End cover of a 20 mm bore air cylinder. Distances run from its mounting shoulder, positive toward the tube.

1. It clamps in a 3 mm bracket with a 20.2 mm hole, by an M20x1.5 nut 8 mm thick.
2. A tube, 20 mm inside and 21.3 outside, butts at +14.5 and is rolled in for good. A 1 mm O-ring seals it. The piston's bumper lands at +22.5.
3. A 7.98 mm rod slides in an 8x10x8 bush and an 8x14x4 wiper seal.
4. A 10 mm piston boss enters to +14.5. A floating seal, 13 mm outside and 2.3 thick, shuts on a shoulder at +18.8 and needs 0.4 mm of float.
5. Air trapped there leaves only past a 3.9 mm needle in a 1.5 mm seat, 10.4 mm below the ledge of its M5x0.5 retainer, whose head is 5.4 x 1 mm.
6. An R1/8 fitting, 7.4 mm of thread, enters on the needle's side.
7. Loads are 15 bar and 396 N outward. Section is within 34 x 34 mm.
8. We need 10,000 a year, for damp surroundings.

Many bores must line up and none may leak, so the cover is turned from solid 6061-T6 bar, milled square, drilled and anodised.

The body is 25 mm square with corners turned to 29 mm. The nose is 13.5 mm long, enough for bracket and nut, and starts with a 19.96 mm pilot that centres the bracket. The spigot carries the O-ring and a vee groove for the tube.

The Rp1/8 port is tapped through into the 9 mm rod bore, giving about 8 mm of depth. The needle's hole lies 8.5 mm to one side. Its ledge is 4.4 mm deep, so the retainer stays inside the turned corner.

A 1.2 mm bleed hole runs 7.9 mm from the axis. It leaves 0.7 mm of metal to the 13.2 mm groove of the floating seal. That groove is 2.7 mm wide, for 2.3 mm of seal and 0.4 mm of float. A straight cross drilling leads from behind the needle's seat to the rod bore, and its outer end has a seat for a plug ball.

The model, in build123d:

```python
"""Cover."""

from math import radians, sqrt, tan
from build123d import *

BORE = 20
PLAY = 0.04  # comes off each shaft that slides or slips in
EDGE = 0.3  # broken edges
GLAND_DEEP = 0.75
GLAND_W = 1.3
TAP_LEAD = 2.5  # pitches of unfinished thread at a tap's tip
COVER_AF, COVER_D, COVER_L = 25, 29, 14.5
NOSE_D = 20
NOSE_L = 13.5
NOSE_ROOT, NOSE_RELIEF = 18, 2
PILOT_D, PILOT_L = NOSE_D - PLAY, 1.5  # h9, centres the bracket
SPIGOT_D, SPIGOT_END, SPIGOT_RING = BORE - PLAY, 22.5, 18.7
SPIGOT_ROOT = BORE - 2 * GLAND_DEEP
AIR_BORE, MOUTH_D, POCKET_D, POCKET_Z = 9, 10.4, 10.8, 13.5
WIPER_D, WIPER_W, WIPER_Z = 14, 4.5, 1.5 - NOSE_L  # groove of the rod seal
BUSH_D, BUSH_L, BUSH_Z = 10, 8, -6.5  # ISO 3547 wrapped bush 8 x 10 x 8
CHECK_D, CHECK_W, CHECK_Z = 13.2, 2.7, 18.8  # groove of the cushion seal
PORT_D = 9.7
PORT_Z, PORT_SINK = 7.5, 10.2
PORT_TAPPED = 12  # a fitting needs 7.4 of full thread, so the tap runs through and leaves no floor
NEEDLE_X, NEEDLE_Z, NEEDLE_MOUTH, NEEDLE_SUNK = 8.5, 10.5, 5.5, 3.4
RETAINER_HEAD = 1
RETAINER_L = 4.4
RETAINER_M, RETAINER_PITCH, RETAINER_ROOT = 5, 0.5, 4.3  # ISO 261 M5x0.5
LEDGE = NEEDLE_SUNK + RETAINER_HEAD
RETAINER_TAPPED = NEEDLE_SUNK + RETAINER_L - (RETAINER_M - RETAINER_ROOT) / 2 + TAP_LEAD * RETAINER_PITCH
RETAINER_DRILLED = RETAINER_TAPPED + 0.8
NEEDLE_BORE, NEEDLE_REAMED, NEEDLE_DRILL = 4, 14.2, 3.8
SEAT_D, SEAT, SEAT_END = 1.5, 14.8, 17
AIRWAY, BLEED_R, BLEED_Y, BLEED_DEEP = 1.2, 7.9, 0.9, 10.7  # drilling before the seat
CROSS_Y, CROSS_DEEP = 4.3, 11.5  # drilling behind the seat
BLEED_X = sqrt(BLEED_R**2 - BLEED_Y**2)
BALL = 2.5
BALL_SEAT, BALL_REAMED, BALL_DRILL, BALL_DEEP = BALL - 0.03, 1.8, 2.3, 2.35
CRIMP = [(19.1, 0), (18.6, 0.8), (19.6, 1.6), (19.6, 2.2), (SPIGOT_D, 2.5)]  # a vee that holds both ways
UP = (Align.CENTER, Align.CENTER, Align.MIN)


def turned(outline, mode=Mode.ADD, plane=Plane.XY):
    """Revolves an outline of (diameter, z) about the plane's normal."""
    with BuildSketch(Plane(plane.origin, plane.x_dir, -plane.y_dir), mode=Mode.PRIVATE) as half:
        Polygon(*[(d / 2, z) for d, z in outline], align=None)
    revolve(half.sketch, Axis(plane.origin, plane.z_dir), mode=mode)


def ring(inner, outer, z, length, mode=Mode.ADD):
    turned([(inner, z), (outer, z), (outer, z + length), (inner, z + length)], mode)


def groove(inner, outer, z, width):
    ring(inner, outer, z, width, Mode.SUBTRACT)


def solid(outline):
    """Closes an outline on the axis."""
    return [(0, outline[0][1]), *outline, (0, outline[-1][1])]


def drill_point(d, z):
    return [(d, z), (0, z + d / 2 / tan(radians(70)))]


def thread_end(d, root, start, relief, tip):
    """Outline of a male thread, from the relief at its shoulder to its chamfered tip."""
    flank = (d - root) / 2
    return [(root, start), (root, start + relief - flank), (d, start + relief), (d, tip - flank), (root, tip)]


def flipped(outline, z=0):
    """An outline that runs backward from z."""
    return [(d, z - along) for d, along in outline[::-1]]


NOSE = flipped([(PILOT_D, 0), (PILOT_D, PILOT_L), *thread_end(NOSE_D, NOSE_ROOT, PILOT_L, NOSE_RELIEF, NOSE_L)])
SPIGOT = [*[(d, COVER_L + z) for d, z in CRIMP], (SPIGOT_D, SPIGOT_END - 0.8), (SPIGOT_D - 2 * EDGE, SPIGOT_END)]
BUSH_SEAT = [(MOUTH_D + 0.4, -NOSE_L), (MOUTH_D, 0.2 - NOSE_L), (MOUTH_D, BUSH_Z - 0.7),
             (BUSH_D, BUSH_Z), (BUSH_D, BUSH_Z + BUSH_L)]
POCKET = [(POCKET_D, POCKET_Z), (POCKET_D, SPIGOT_END - 0.2), (POCKET_D + 0.4, SPIGOT_END)]

def port_face(x, z):
    return Plane((x, -COVER_AF / 2, z), x_dir=(0, 0, 1), z_dir=(0, 1, 0))

with BuildPart() as cover:
    ring(0, COVER_D, 0, COVER_L)
    Box(COVER_AF, COVER_AF, COVER_L, align=UP, mode=Mode.INTERSECT)
    turned(solid(NOSE))
    turned(solid(SPIGOT))
    groove(SPIGOT_ROOT, BORE, SPIGOT_RING, GLAND_W)
    # Rod bore, with the seats of rod seal, bush and cushion seal
    Hole(AIR_BORE / 2)
    turned(solid(BUSH_SEAT), Mode.SUBTRACT)
    turned(solid(POCKET), Mode.SUBTRACT)
    groove(0, WIPER_D, WIPER_Z, WIPER_W)
    groove(0, CHECK_D, CHECK_Z, CHECK_W)
    # Port, open to the rod bore
    turned(solid([(PORT_SINK, 0), (PORT_D, (PORT_SINK - PORT_D) / 2), (PORT_D, PORT_TAPPED)]),
           Mode.SUBTRACT, port_face(0, PORT_Z))
    # Retainer's thread, lead-in, needle bore and seat
    core = RETAINER_M - RETAINER_PITCH
    turned([(0, 0), (NEEDLE_MOUTH, 0), (NEEDLE_MOUTH, LEDGE), (RETAINER_M, LEDGE), (RETAINER_M, RETAINER_TAPPED),
            (core, RETAINER_TAPPED), (core, RETAINER_DRILLED),
            (NEEDLE_BORE, RETAINER_DRILLED + (core - NEEDLE_BORE) / 2 / tan(radians(30))),
            (NEEDLE_BORE, NEEDLE_REAMED), (NEEDLE_DRILL, NEEDLE_REAMED), (NEEDLE_DRILL, SEAT),
            (SEAT_D, SEAT), *drill_point(SEAT_D, SEAT_END)], Mode.SUBTRACT, port_face(NEEDLE_X, NEEDLE_Z))
    # Bleed hole from the cushion chamber to the needle
    turned([(0, 0), (AIRWAY, 0), *drill_point(AIRWAY, BLEED_DEEP)],
           Mode.SUBTRACT, Plane((BLEED_X, BLEED_Y, SPIGOT_END), z_dir=(0, 0, -1)))
    # Cross drilling from behind the seat to the rod bore
    turned(solid([(BALL_SEAT, 0), (BALL_SEAT, BALL_REAMED), (BALL_DRILL, BALL_REAMED),
                  (BALL_DRILL, BALL_DEEP), (AIRWAY, BALL_DEEP), (AIRWAY, CROSS_DEEP)]),
           Mode.SUBTRACT, Plane((COVER_AF / 2, CROSS_Y, NEEDLE_Z), z_dir=(-1, 0, 0)))

result = cover.part
```
